A swinging bail at each end of a chest turns between two of these, 800 a year. Sizes are from the wooden wall and the bail's pivot axis.

- The pivot is a pin 7 mm in diameter and 7 mm long, cast on the bail, with its axis 11 mm from the wall.
- Beside the pin the bail has an eye 8 mm wide, with 0.5 mm of side play.
- Lifted level, the bail must stop there. A heel on its eye then presses on this part 3 mm from the wall, 5 to 8 mm above the axis.
- Load on each: 200 N upward, acting 30 mm out from the axis.
- The wall is hardwood, 20 mm thick.
- It is handled daily, stays in sight and should match polished brass fittings.

The shape is a flat plate with a lug, which an investment casting in brass gives without costly tools or undercuts. The holes are drilled afterwards.

The plate is an oval of 33 x 47 mm, 3 mm thick. The eye reaches 14.5 mm from its centre, so the width is what puts metal under the heel. The lug rises to 17.5 mm and tapers from 12 x 16 to 9 x 9 mm, but its face toward the bail stays upright, for the eye to run beside. A blind hole 7.5 mm wide and 7 mm deep takes the pivot and hides its end.

Four 3.5 mm round-head screws hold it, two above and two below the lug. The load tips the plate with 200 x 41 = 8.2 N m about its upper rim, 37 mm above the lower pair, which then pull with about 110 N each. The 7 mm heads clear the fillet at the lug's foot by 1.5 mm.

The model, in FreeCAD:

```python
"""Handle plate."""

import FreeCAD as App
import Part
from FreeCAD import Vector

T = 20  # the wall; long enough to cut the screw holes right through
BREAK = 1  # radius on the plate's front edge
ROUND_CLEAR = 3.8
CAST_T, CAST_R = 3, 0.5
OVAL = (16.5, 23.5)
HANDLE_HOLES = [(x, y) for x in (-5.2, 5.2) for y in (-13.5, 13.5)]
LUG_W, LUG_H, LUG_TIP, LUG_OUT, LUG_R = 12, 16, 9, 17.5, 3
BAIL_OUT = 11
PIVOT_L = 7
PIVOT_HOLE = 7.5

SOCKET = Vector(-LUG_W / 2, 0, BAIL_OUT)


def rectangle(x, y, z, w, h):
    corners = [
        Vector(x - w / 2, y - h / 2, z),
        Vector(x + w / 2, y - h / 2, z),
        Vector(x + w / 2, y + h / 2, z),
        Vector(x - w / 2, y + h / 2, z),
    ]
    return Part.makePolygon(corners + corners[:1])


def top_edges(shape, z):
    return [e for e in shape.Edges if e.CenterOfMass.z > z - 0.01]


lug = Part.makeLoft(
    [
        rectangle(0, 0, CAST_T, LUG_W, LUG_H),
        rectangle((LUG_TIP - LUG_W) / 2, 0, LUG_OUT, LUG_TIP, LUG_TIP),
    ],
    True,
    True,
)

# The edges where a lug rises from its cast plate.
roots = App.BoundBox(
    -LUG_W / 2 - 1, -LUG_H / 2 - 1, CAST_T - 0.1,
    LUG_W / 2 + 1, LUG_H / 2 + 1, CAST_T + 0.1,
)

oval = Part.Ellipse(Vector(0, OVAL[1], 0), Vector(-OVAL[0], 0, 0), Vector(0, 0, 0))
plate = Part.Face(Part.Wire(oval.toShape())).extrude(Vector(0, 0, CAST_T))
plate = plate.makeFillet(BREAK, top_edges(plate, CAST_T))
plate = plate.fuse(lug)
plate = plate.makeFillet(CAST_R, [e for e in plate.Edges if roots.isInside(e.BoundBox)])
plate = plate.makeFillet(LUG_R, top_edges(plate, LUG_OUT))

handle_holes = [
    Part.makeCylinder(ROUND_CLEAR / 2, 2 * T, Vector(x, y, -T))
    for x, y in HANDLE_HOLES
]
pivot_hole = Part.makeCylinder(
    PIVOT_HOLE / 2, 2 * PIVOT_L, SOCKET - Vector(PIVOT_L, 0, 0), Vector(1, 0, 0)
)

result = plate.cut(handle_holes).cut(pivot_hole)
Part.show(result)
```
